A friendly robot head needs a front shell with a camera window, two eyes and ears. The datum is the middle of the head's nodding axis, x across, y rearward, z up.

- Camera plate: front face at y = −62.5. Screws come through it from behind at x = ±62, z = −16 and x = ±42, z = 64.
- Depth camera on it: 94 × 30 mm, centred at z = 18, reaching y = −95.5.
- Window piece, fitted from inside: 190 mm wide at z = −2, 174 mm at z = 51.
- Eye lenses: 38 × 18 mm at x = ±65, z = −40, tilted 6°.
- Ears: 8 mm pegs at y = 10, z = 33.
- Rear shell: meets it at y = 40, with screws at x = ±98, z = −27 and x = ±66, z = 66.
- Neck column: 34 mm across, with two cables behind it, centred at y = 26. The head nods 40° up and 30° down.
- The neck servo lifts it, so it must be light.
- 5 a year.

The shell is doubly curved, with bosses inside and openings on several sides. No simple tool would release it, and five a year would not pay for a complex one. It is printed in PA12 with a 2.5 mm wall, to stay light, and painted.

The form is 238 mm wide, which holds the 190 mm window with a frame round it. Window and eye openings are cut straight from the front, so the inlays drop in from inside and are glued.

Four 7 mm bosses run from the skin back to the camera plate. They have 2.3 mm pilot holes, 10 mm deep, for tapping screws driven from behind, so no screw shows in the face. Four lugs, 12 mm long and webbed to the wall, take the rear shell's screws in the same way.

The ears' pegs enter 8.5 mm holes. A slot 36 mm wide lets the column pass as the head nods.

The part in CadQuery (millimetres):

```python
"""Face. Here z is counted from the floor: the brief's datum, the middle of the nodding axis, lies at z = 1352."""

import math
import cadquery as cq

NECK_Z, NOD = 1352, (-40, 30)  # pitch axis of the neck and its range
ARM_WALL = 2.5
HEAD = [(1268, 66, 43, 2.4), (1273, 86, 57, 2.6), (1284, 103, 73, 2.7), (1304, 114, 88, 2.8), (1335, 119, 99, 2.8), (1370, 115, 101, 2.7),
        (1405, 104, 93, 2.5), (1435, 84, 76, 2.3), (1455, 57, 52, 2.1), (1464, 32, 29, 2), (1467, 12, 11, 2)]
VISOR_Z, VISOR_X = (1350, 1403), (95, 87)  # lower and upper edge, and the half widths there
EYE_X, EYE_Z, EYE_W, EYE_H, EYE_TILT = 65, 1312, 38, 18, 6
HEAD_SPLIT = 40
SKULL_SCREWS = [(-98, 1325), (98, 1325), (-66, 1418), (66, 1418)]
EAR_PEG_Z = 1385
TAPPING_PILOT = 2.3
BRACKET_T = 2.5
BRACKET_Y = 60
FACE_SCREWS = [(-62, 1336), (62, 1336), (-42, 1416), (42, 1416)]


def eased(rows, count):
    """Rows at even steps, on curves that pass through the given ones and never overshoot them."""
    steps = [math.hypot(b[0] - a[0], max(abs(b[1] - a[1]), abs(b[2] - a[2]))) for a, b in zip(rows, rows[1:])]
    rates = [[(v - u) / h for u, v in zip(a, b)] for a, b, h in zip(rows, rows[1:], steps)]
    slopes = [rates[0], *([2 * p * q / (p + q) if p * q > 0 else 0 for p, q in zip(a, b)] for a, b in zip(rates, rates[1:])), rates[-1]]
    out = []
    for i in range(count):
        s, k = i * sum(steps) / (count - 1), 0
        while k < len(steps) - 1 and s > steps[k]:
            s, k = s - steps[k], k + 1
        t, h = s / steps[k], steps[k]
        out.append([(1 + 2 * t) * (1 - t) ** 2 * a + t * (1 - t) ** 2 * h * p + t * t * (3 - 2 * t) * b + t * t * (t - 1) * h * q
                    for a, b, p, q in zip(rows[k], rows[k + 1], slopes[k], slopes[k + 1])])
    return out


def unit_oval(angle, fullness):
    c, s = math.cos(angle), math.sin(angle)
    r = (abs(c) ** fullness + abs(s) ** fullness) ** (-1 / fullness)
    return r * c, r * s


def rings_of(rows, count, points, start):
    """Closed rings of points through the rows."""
    rings = []
    for z, a, b, fullness in eased(rows, count):
        ring = []
        for i in range(points):
            u, v = unit_oval(math.radians(start + 360 * i / points), fullness)
            ring.append(cq.Vector(a * u, b * v, z))
        rings.append(ring)
    return rings


def lofted(rings):
    return cq.Solid.makeLoft([
        cq.Wire.assembleEdges([cq.Edge.makeSpline(ring, periodic=True, parameters=list(range(len(ring) + 1)))])
        for ring in rings
    ])


def head_body(wall=0):
    """The head, a body with round ends; with a wall, what lies that far inside it."""
    z0, z1, wide, deep = HEAD[0][0], HEAD[-1][0], max(r[1] for r in HEAD), max(r[2] for r in HEAD)
    low, high = z0 + wall, z1 - wall
    shrunk = [(low + (z - z0) * (high - low) / (z1 - z0), a * (1 - wall / wide), b * (1 - wall / deep), fullness)
              for z, a, b, fullness in HEAD]
    return cq.Workplane(obj=lofted(rings_of(shrunk, count=18, points=24, start=75)))


def visor_prism():
    (low, high), (wide, narrow) = VISOR_Z, VISOR_X
    outline = [(wide, low), (narrow, high), (-narrow, high), (-wide, low)]
    return cq.Workplane("XZ", origin=(0, -20, 0)).polyline(outline).close().extrude(100).edges("|Y").fillet(4)


def eye_prism(side):
    return (
        cq.Workplane("XZ", origin=(side * EYE_X, -40, EYE_Z))
        .transformed(rotate=(0, 0, side * EYE_TILT))
        .rect(EYE_W, EYE_H)
        .extrude(80)
        .edges("|Y")
        .fillet(EYE_H / 2 - 1)
    )


def neck_slot():
    """The room that the neck's column and cable sweep as the head nods."""
    edge = lambda angle, offset, reach: (reach * math.sin(math.radians(angle)) + offset * math.cos(math.radians(angle)),
                                         NECK_Z - reach * math.cos(math.radians(angle)) + offset * math.sin(math.radians(angle)))
    outline = [edge(-NOD[1], -18, 50), edge(-NOD[1], -18, 130), edge(0, 0, 170), edge(-NOD[0], 30, 130), edge(-NOD[0], 30, 50)]
    return cq.Workplane("YZ", origin=(-18, 0, 0)).polyline(outline).close().extrude(36)


def ear_peg(side, d):
    return cq.Workplane("YZ", origin=(side * 95, 10, EAR_PEG_Z)).circle(d / 2).extrude(side * 25)


plate = -BRACKET_Y - BRACKET_T
mid_wall = head_body(ARM_WALL / 2)
front = cq.Workplane("XY", origin=(-150, -150, 1200)).box(300, 150 + HEAD_SPLIT, 300, centered=False)

face = head_body().intersect(front).cut(head_body(ARM_WALL))
for opening in (visor_prism(), eye_prism(-1), eye_prism(1), neck_slot(), ear_peg(-1, 8.5), ear_peg(1, 8.5)):
    face = face.cut(opening)

for x, z in FACE_SCREWS:
    boss = cq.Workplane("XZ", origin=(x, plate, z)).circle(7 / 2).extrude(50)
    face = face.union(boss.intersect(mid_wall))

# Lugs at the head's seam: a boss for each screw, webbed to the wall.
for x, z in SKULL_SCREWS:
    boss = cq.Workplane("XZ", origin=(x, HEAD_SPLIT, z)).circle(9 / 2).extrude(12)
    web = cq.Workplane("XZ", origin=(1.5 * x, HEAD_SPLIT, z)).rect(abs(x), 3).extrude(12)
    face = face.union(boss.union(web).intersect(mid_wall))

face = face.cut(cq.Workplane("XZ", origin=(0, plate, 0)).pushPoints(FACE_SCREWS).circle(TAPPING_PILOT / 2).extrude(10))
face = face.cut(cq.Workplane("XZ", origin=(0, HEAD_SPLIT, 0)).pushPoints(SKULL_SCREWS).circle(TAPPING_PILOT / 2).extrude(12))

result = face
```
